Twenty-five 200 mm wafers stand stacked in an open-fronted carrier inside a pod. Design the carrier. The datum is the wafers' axis and the lower end face; −y is the front.

- Wafers: 0.725 mm thick, 53 g each. Slots every 6.35 mm, the first at z = 25.4; overall length 203.2, lifting point apart.
- Wafers lie level, touch only near their edges, and stop at the back on the axis.
- Below, a crossbar 6.35 wide on y = 0 and skids 2 wide at x = ±58.2 fit the door's locators, which rise to z = 7. Two end stops on the door, 2.5 wide, rise to z = 12 at x = ±58.2, y −86 to −70.
- A retainer 94 mm wide enters the front as far as y = −95.
- Room: x ±122 (±110 where |y| is below 62), y −106 to 127 (±103 where |x| is above 98), z up to 220.8 (203.5 under two fins of the pod, 8 wide, at x = ±97, y = −22).
- Lifted by hand from above, loaded, or by a robot under a ledge on each side of the upper end. Two carriers are also joined front to front to transfer wafers.
- Drains static charge; washed in water.
- 300 a year, and far more with separate pods.

Fifty slots in one piece and a large quantity call for a moulding. Dissipative polypropylene drains charge, withstands washing and is light.

The 3 mm side walls follow the wafers at a radius of 101.3 mm and turn into two rear legs, which stop each wafer on the axis. Twenty-six teeth a side reach 9 mm inward. They thin to 0.9 mm at the tip, so a wafer enters through a 5.45 mm gap and is led into a slot 1.7 mm wide at its root. Narrow lands carry the wafer level near its edge. All teeth run toward the mouth, so one core can draw out there.

Wash slots behind the wafers let water drain. The lower end is open except for a bridge with the H-bar, whose crossbar is cored to keep its walls even.

The grip is an arch, 3 mm thick. Its feet are 40 mm wide and its top 20 mm, which spreads the load into the end wall; it ends at z = 219.5. Pins and holes on the front flanges align two carriers.

CAD program (FreeCAD, mm):

```python
"""Cassette. Open to the front, on its H-bar end; the origin lies on the wafers' axis, in the end face."""

import FreeCAD as App
import Part
from FreeCAD import Vector
from math import acos, cos, degrees, hypot, radians, sin, sqrt, tan


def polar(radius, angle):
    return radius * cos(radians(angle)), radius * sin(radians(angle))


def slope(angle):
    return tan(radians(angle))


def mirrored(half):
    """A closed outline from its half on the side of +u."""
    return [*half, *[(-u, *rest) for u, *rest in reversed(half) if u]]


SIDES = (1, -1)
EDGE_BREAK = 0.5
DRAFT, LEAST_DRAFT = 1, 0.5
ROOT_R = 1
WAFER_D = 200
SLOTS = 25
SLOT_PITCH = 6.35
FIRST_SLOT = 25.4
CASSETTE_H = 203.2
SLOT_R, SLOT_BOTTOM, TOOTH_H, TOOTH_TIP, TOOTH_RECEDE = 101.3, 1.7, 9, 0.9, 2.5
CASSETTE_T, CASSETTE_FRONT, CASSETTE_BACK, CASSETTE_LEG_X, CASSETTE_FLANGE_X, CASSETTE_FLANGE_BEVEL = 3, -99, 116, 57, 116.5, 20
SLOT_Y = sqrt((WAFER_D / 2) ** 2 - CASSETTE_LEG_X ** 2) - sqrt(SLOT_R ** 2 - CASSETTE_LEG_X ** 2)  # the slots' centre: a wafer that is seated against both legs lies on the axis
LAND_X, LAND_FRONT, LAND_BACK, LAND_FRONT_W, LAND_BACK_W, LAND_RAMP, LAND_H = 98, -16, 28, 0.3, 1.2, 18, 1.4
END_WALL_Z, CROSSBAR_W, SKID_W, SKID_FRONT, BRIDGE = 8, 6.35, 2, -55, (-12, 30)
SKID_X, CASSETTE_PARTING = CASSETTE_LEG_X + 1.2, CASSETTE_FRONT + CASSETTE_T
WASH_SLOT_X, WASH_SLOT_Y, WASH_SLOT_W, WASH_SLOT_L, WASH_SLOT_H = 77, 40, 26, 48, 2.6
TRANSFER_PINS, TRANSFER_PIN_D, TRANSFER_PIN_L, TRANSFER_PIN_DRAFT = [(106.5, 10), (104.5, CASSETTE_H - 10)], 3.5, 1.8, 5
TRANSFER_HOLE_D, TRANSFER_HOLE_L = 4, 2
DISH_X, DISH_Z, DISH_FRONT, DISH_BACK, DISH_R = 64, 196.5, -84, 90, 30
DISH_FALL = 1.15  # degrees of draft
HORN_X, EAVE_X, EAVE_Z, PICKUP_X, PICKUP_T, PICKUP_BACK = 92, 97, 188.5, 105, 4, 0
CASSETTE_GRIP_Y, CASSETTE_GRIP_Z, CASSETTE_GRIP_TOP, CASSETTE_GRIP_FOOT, CASSETTE_GRIP_R = -37, 219.5, 37.5, 49.5, 4
CASSETTE_GRIP_W, CASSETTE_GRIP_FOOT_W, CASSETTE_GRIP_WEB = 20, 40, 2.5
CASSETTE_GRIP_FACE = [(CASSETTE_GRIP_FOOT_W / 2, DISH_Z - CASSETTE_T), (CASSETTE_GRIP_W / 2, CASSETTE_GRIP_Z + EDGE_BREAK)]
TOOTH_SWEEP, TOOTH_BURIED = 60, 1
TOOTH_FLANK = (SLOT_PITCH - SLOT_BOTTOM - TOOTH_TIP) / 2 / TOOTH_H


def level(z):
    return App.Placement(Vector(0, 0, z), App.Rotation())


def across(y):
    """The x-z plane at y; it faces the front."""
    return App.Placement(Vector(0, y, 0), App.Rotation(Vector(1, 0, 0), 90))


def outline(points, plane):
    """A polygon's wire on that plane; a point's third number, if any, is the radius of its corner."""
    path = [plane.multVec(Vector(p[0], p[1], 0)) for p in points]
    bends = []
    for i, corner in enumerate(path):
        if len(points[i]) < 3:
            bends.append([corner])
            continue
        radius = points[i][2]
        before = (path[i - 1] - corner).normalize()
        after = (path[(i + 1) % len(path)] - corner).normalize()
        inward = (before + after).normalize()
        half = before.getAngle(after) / 2
        reach = radius / tan(half)
        bends.append([corner + before * reach, corner + inward * (radius / sin(half) - radius), corner + after * reach])
    edges = []
    for last, bend in zip([bends[-1], *bends[:-1]], bends):
        edges.append(Part.LineSegment(last[-1], bend[0]).toShape())
        if len(bend) == 3:
            edges.append(Part.Arc(*bend).toShape())
    return Part.Wire(edges)


def stand_off(points, amount):
    """A counterclockwise polygon with its sides moved out by amount; its round corners keep their centres."""
    moved = []
    for (x0, y0, *_), (x, y, *radius), (x1, y1, *_) in zip([points[-1], *points[:-1]], points, [*points[1:], points[0]]):
        a, b = hypot(x - x0, y - y0), hypot(x1 - x, y1 - y)
        n, m = ((y - y0) / a, (x0 - x) / a), ((y1 - y) / b, (x - x1) / b)
        k = amount / (1 + n[0] * m[0] + n[1] * m[1])
        convex = n[0] * m[1] - n[1] * m[0] > 0
        moved.append((x + k * (n[0] + m[0]), y + k * (n[1] + m[1]), *[r + amount if convex else r - amount for r in radius]))
    return moved


def prism(points, plane, length):
    return Part.Face(outline(points, plane)).extrude(plane.Rotation.multVec(Vector(0, 0, length)))


def tapered(x, y, z, draft):
    """A box between those pairs of limits, narrowing toward the back."""
    d = (y[1] - y[0]) * slope(draft)
    return Part.makeWedge(x[0], y[0], z[0], z[0] + d, x[0] + d, x[1], y[1], z[1], z[1] - d, x[1] - d)


def peg(d, length, base, direction):
    """A moulded boss or core pin: d across at its base, narrowing along its direction."""
    return Part.makeCone(d / 2, d / 2 - length * slope(TRANSFER_PIN_DRAFT), length, base, direction)


def cassette_floor(inset):
    """All that lies below the end wall over the H-bar: below its underside, or with inset its top."""
    below = Part.makeBox(2 * CASSETTE_H, 2 * CASSETTE_H, CASSETTE_H, Vector(-CASSETTE_H, -CASSETTE_H, -CASSETTE_H))
    return below.rotated(Vector(0, 0, 0), Vector(1, 0, 0), DRAFT).translated(Vector(0, 0, END_WALL_Z + inset))


def cassette_plan(inset, z, height):
    """What lies between the middle plane and the side wall's outside, less inset: straight from the mouth, round the wafers, then along the rear leg."""
    radius, leg = SLOT_R + CASSETTE_T - inset, CASSETTE_LEG_X + CASSETTE_T - inset
    last = degrees(acos(leg / radius))
    start, middle, end = [Vector(x, y + SLOT_Y, z) for x, y in (polar(radius, DRAFT), polar(radius, (DRAFT + last) / 2), polar(radius, last))]
    path = Part.makePolygon([
        end,
        Vector(leg - (CASSETTE_BACK - end.y) * slope(DRAFT), CASSETTE_BACK, z),
        Vector(0, CASSETTE_BACK, z),
        Vector(0, CASSETTE_FRONT, z),
        Vector(start.x + (start.y - CASSETTE_FRONT) * slope(DRAFT), CASSETTE_FRONT, z),
        start,
    ])
    wire = Part.Wire([*path.Edges, Part.Arc(start, middle, end).toShape()])
    plan = Part.Face(wire).extrude(Vector(0, 0, height))
    if not inset:
        plan = plan.makeFillet(CASSETTE_T, [e for e in plan.Edges if hypot(e.CenterOfMass.x - end.x, e.CenterOfMass.y - end.y) < 0.01])
    return plan


def cassette_block(inset):
    """That plan, solid, up to the dished end wall, which falls toward the back."""
    eave = (SLOT_R + 2 * CASSETTE_T, EAVE_Z)
    section = mirrored([(eave[0], -CASSETTE_T), eave, (EAVE_X, CASSETTE_H - EDGE_BREAK, ROOT_R + inset), (DISH_X, DISH_Z, DISH_R)])
    face = Part.Face(outline(stand_off(section, -inset), across(CASSETTE_FRONT)))
    block = face.extrude(Vector(-slope(LEAST_DRAFT), 1, -slope(DISH_FALL)) * (CASSETTE_BACK - CASSETTE_FRONT + CASSETTE_T))
    return block.common(cassette_plan(inset, 0, CASSETTE_H)).cut(cassette_floor(inset))


def cassette_tooth():
    """One tooth about z = 0: it follows the wafers' edge behind their axis, and recedes into the wall toward the mouth."""
    root = (SLOT_PITCH - SLOT_BOTTOM) / 2
    heading = App.Placement(Vector(0, SLOT_Y, 0), App.Rotation(Vector(0, 0, 1), TOOTH_RECEDE)) * across(0)
    section = [(u, v) for v, u in mirrored([(TOOTH_TIP / 2, SLOT_R - TOOTH_H), (root + TOOTH_BURIED * TOOTH_FLANK, SLOT_R + TOOTH_BURIED)])]
    tooth = Part.Face(outline(section, heading)).revolve(Vector(0, SLOT_Y, 0), Vector(0, 0, 1), TOOTH_SWEEP)
    tooth = tooth.fuse(prism(section, heading, 2 * SLOT_R))
    land = []
    for y, z, crest in ((LAND_BACK, root, LAND_BACK_W), (LAND_FRONT, root, LAND_FRONT_W), (LAND_FRONT - LAND_RAMP, root - LAND_H, LAND_FRONT_W)):
        # a narrow land carries the wafer level, as high as its seat at the back
        land.append(outline([(LAND_X + u, z + v) for u, v in mirrored([(crest / 2, 0), ((crest + LAND_H) / 2, -LAND_H)])], across(y)))
    tooth = tooth.fuse(Part.makeLoft(land, True, True))
    tooth = tooth.common(cassette_plan(TOOTH_BURIED, -SLOT_PITCH, 2 * SLOT_PITCH))
    beyond = Part.makeBox(CASSETTE_LEG_X, 2 * SLOT_R, 4 * SLOT_PITCH, Vector(0, 0, -2 * SLOT_PITCH))
    return tooth.cut(beyond.rotated(Vector(CASSETTE_LEG_X, SLOT_R, 0), Vector(0, 0, 1), TOOTH_RECEDE))


def cassette_grip():
    """The arch on the end wall, with a web in its middle; its feet are wider than its top."""
    foot = DISH_Z - CASSETTE_T
    lean = (CASSETTE_GRIP_FOOT - CASSETTE_GRIP_TOP) / (CASSETTE_GRIP_Z - foot)
    inner = CASSETTE_GRIP_FOOT - CASSETTE_T * hypot(1, lean)
    knee, crook = (CASSETTE_GRIP_TOP, CASSETTE_GRIP_Z), (inner - lean * (CASSETTE_GRIP_Z - CASSETTE_T - foot), CASSETTE_GRIP_Z - CASSETTE_T)
    web = (CASSETTE_GRIP_WEB / 2, crook[1])
    half = CASSETTE_GRIP_FOOT_W / 2
    below = foot - CASSETTE_T

    def drafted(points, angle):
        """True to size at the grip's middle, and wider toward the front."""
        return Part.makeLoft([outline(stand_off(points, side * half * slope(angle)), across(CASSETTE_GRIP_Y - side * half)) for side in SIDES], True, True)

    grip = drafted(mirrored([(CASSETTE_GRIP_FOOT + lean * CASSETTE_T, below), (*knee, CASSETTE_GRIP_R)]), LEAST_DRAFT)
    side_view = App.Placement(Vector(-DISH_X, CASSETTE_GRIP_Y, 0), App.Rotation(Vector(1, 1, 1), 120))
    grip = grip.common(prism(mirrored(CASSETTE_GRIP_FACE), side_view, 2 * DISH_X))
    opening = drafted([(web[0], below), (inner + lean * CASSETTE_T, below), (*crook, ROOT_R), (*web, ROOT_R)], -LEAST_DRAFT)
    return grip.cut(opening).cut(opening.mirror(Vector(0, 0, 0), Vector(1, 0, 0)))


edge = CASSETTE_LEG_X - ROOT_R - EDGE_BREAK
flange = prism([(EAVE_X, 0), (PICKUP_X + 1, 0), (CASSETTE_FLANGE_X, CASSETTE_FLANGE_BEVEL, CASSETTE_GRIP_R),
                (CASSETTE_FLANGE_X, CASSETTE_H - CASSETTE_FLANGE_BEVEL, CASSETTE_GRIP_R),
                (PICKUP_X + 1, CASSETTE_H), (HORN_X, CASSETTE_H)], across(CASSETTE_PARTING), CASSETTE_T)
cassette = cassette_block(0).fuse(flange).removeSplitter()
cassette = cassette.makeFillet(ROOT_R, [e for e in cassette.Edges if e.Length > CASSETTE_H / 2
                                        and abs(e.CenterOfMass.y - CASSETTE_PARTING) < 0.01
                                        and e.CenterOfMass.x < CASSETTE_FLANGE_X - 1])

# the ledge by which a robot picks it up
cassette = cassette.fuse(tapered((HORN_X + 1, PICKUP_X), (CASSETTE_PARTING, PICKUP_BACK), (CASSETTE_H - PICKUP_T, CASSETTE_H), LEAST_DRAFT))

room = cassette_block(CASSETTE_T)
room_floor = min(room.Faces, key=lambda f: f.CenterOfMass.z)
room = room.makeFillet(ROOT_R, [e for e in room_floor.Edges if e.BoundBox.XMin > 1])
cassette = cassette.cut(room)

# the end wall stands back from the flanges and from the legs' tips
scoop = prism([(0, CASSETTE_FRONT), (HORN_X, CASSETTE_FRONT), (DISH_X, DISH_FRONT, DISH_R), (0, DISH_FRONT)], level(EAVE_Z), CASSETTE_H - EAVE_Z)
behind = Part.makeBox(CASSETTE_H, CASSETTE_H, CASSETTE_H, Vector(-1, DISH_BACK, EAVE_Z - 1))
cassette = cassette.cut(scoop).cut(cassette_plan(CASSETTE_T, EAVE_Z, CASSETTE_H - EAVE_Z).common(behind))

# the H-bar end is open before and behind its bridge
for opening in (
    [(0, BRIDGE[0]), (edge, BRIDGE[0], CASSETTE_GRIP_R), (edge, SKID_FRONT), (HORN_X, CASSETTE_FRONT), (0, CASSETTE_FRONT)],
    [(0, BRIDGE[1]), (edge - EDGE_BREAK, BRIDGE[1], CASSETTE_GRIP_R), (edge - EDGE_BREAK, BRIDGE[1] + CASSETTE_BACK), (0, BRIDGE[1] + CASSETTE_BACK)],
):
    cassette = cassette.cut(prism(opening, level(0), END_WALL_Z + 2 * CASSETTE_T))

tooth = cassette_tooth()
cassette = cassette.multiFuse([tooth.translated(Vector(0, 0, FIRST_SLOT + (k - 0.5) * SLOT_PITCH)) for k in range(SLOTS + 1)])

# a wash slot behind each wafer
wash_slot = tapered((WASH_SLOT_X - WASH_SLOT_W / 2, WASH_SLOT_X + WASH_SLOT_W / 2), (WASH_SLOT_Y, WASH_SLOT_Y + WASH_SLOT_L),
                    (FIRST_SLOT - WASH_SLOT_H / 2, FIRST_SLOT + WASH_SLOT_H / 2), LEAST_DRAFT)
cassette = cassette.cut([wash_slot.translated(Vector(0, 0, k * SLOT_PITCH)) for k in range(SLOTS)])
cassette = cassette.fuse(cassette.mirror(Vector(0, 0, 0), Vector(1, 0, 0))).removeSplitter()

# the H-bar and the grip; the bars are drawn lying on their backs, then stood up
bar_h = (0, END_WALL_Z + 2 * CASSETTE_T)
crossbar = tapered((-SKID_X, SKID_X), bar_h, (-CROSSBAR_W / 2, CROSSBAR_W / 2), -LEAST_DRAFT)
skids = [tapered((side * SKID_X - SKID_W / 2, side * SKID_X + SKID_W / 2), bar_h, (1 - CASSETTE_BACK, -SKID_FRONT), -LEAST_DRAFT) for side in SIDES]
h_bar = crossbar.multiFuse(skids).rotated(Vector(0, 0, 0), Vector(1, 0, 0), 90)
h_bar = h_bar.common(cassette_floor(CASSETTE_T / 2))
# pins and holes mate two cassettes for a transfer
pins = [peg(TRANSFER_PIN_D, TRANSFER_PIN_L, Vector(-x, CASSETTE_FRONT, z), Vector(0, -1, 0)) for x, z in TRANSFER_PINS]
cassette = cassette.multiFuse([h_bar, cassette_grip(), *pins])

# the crossbar is cored from below
core = tapered((-edge, edge), (0, END_WALL_Z), (SKID_W - CROSSBAR_W / 2, CROSSBAR_W / 2 - SKID_W), DRAFT)
core = core.rotated(Vector(0, 0, 0), Vector(1, 0, 0), 90)
holes = [peg(TRANSFER_HOLE_D, TRANSFER_HOLE_L, Vector(x, CASSETTE_FRONT, z), Vector(0, 1, 0)) for x, z in TRANSFER_PINS]
cassette = cassette.cut([core, *holes])

result = cassette.removeSplitter()
Part.show(result)
```
